Turning the knob of our air regulator turns a brass screw, and a nut on that screw compresses the setting spring. The nut is your part.

The screw is M8 × 1.25, left-hand. Measure down from the underside of its 14 mm collar, the nut's upper stop. A 9 mm washer at 18.5 mm is the lower stop. Between them the nut must travel 8.5 mm: 1 mm idle, so that the spring can go slack, then six turns.

The nut slides in a plastic bonnet with a hexagonal bore, 17.24 mm across flats at the top and slightly wider below, which must keep it from turning. The spring has ground ends, 10.8 mm inside and 16.6 mm outside diameter. Its upper end starts at 6 mm and must stay centred. It pushes up with at most 525 N.

Damp, oily air passes at 0 to 50 °C. The thread is greased. Quantity: 50,000 a year.

I turn the nut from 17 mm hexagonal bar, so the flats that stop it turning need no milling. Free-cutting steel machines quickly and runs well on a greased brass screw, since unlike metals are less prone to seize. Zinc plating protects it from damp air.

The stops are 18.5 mm apart and the travel is 8.5 mm, which makes the nut 10 mm long. Only the upper 5 mm is hexagonal. The lower 5 mm is a round spigot inside the spring, so half the thread takes no height from it.

The spigot is 10.6 mm in diameter, 0.1 mm clear of the spring all round, with a small lead at its end. The hexagon's underside supports the full width of the spring's ground end.

All 10 mm is threaded, or eight turns. The thread pressure is 525 / (π × 7.2 × 0.68 × 8) = 4.3 MPa, low enough for a thread that is turned under load.

The model, in FreeCAD:

```python
"""Adjusting nut.

Z points up from the hexagon's underside, where the spring seats. When the
six turns begin, this lies 6 mm below the underside of the screw's collar.
"""

import math

import FreeCAD as App
import Part
from FreeCAD import Vector

SET_THREAD = (8, 1.25)
NUT_AF = 17
NUT_T = 5
NUT_L = 10

NUT_SPIGOT = [(5.1, NUT_T - NUT_L), (5.3, NUT_T - NUT_L + 0.2), (5.3, 0)]

# Its spigot centres the spring
corner_radius = NUT_AF / 2 / math.cos(math.radians(30))
corners = [
    Vector(
        corner_radius * math.cos(math.radians(60 * i)),
        corner_radius * math.sin(math.radians(60 * i)),
        0,
    )
    for i in range(6)
]
hexagon = Part.Face(Part.makePolygon(corners + corners[:1]))
nut = hexagon.extrude(Vector(0, 0, NUT_T))

outline = [Vector(x, 0, z) for x, z in [(0, NUT_T - NUT_L), *NUT_SPIGOT, (0, 0)]]
profile = Part.Face(Part.makePolygon(outline + outline[:1]))
spigot = profile.revolve(Vector(0, 0, 0), Vector(0, 0, 1), 360)
nut = nut.fuse(spigot).removeSplitter()

hole = Part.makeCylinder(SET_THREAD[0] / 2, NUT_L + 2, Vector(0, 0, NUT_T - NUT_L - 1))
nut = nut.cut(hole)

result = nut
Part.show(result)
```
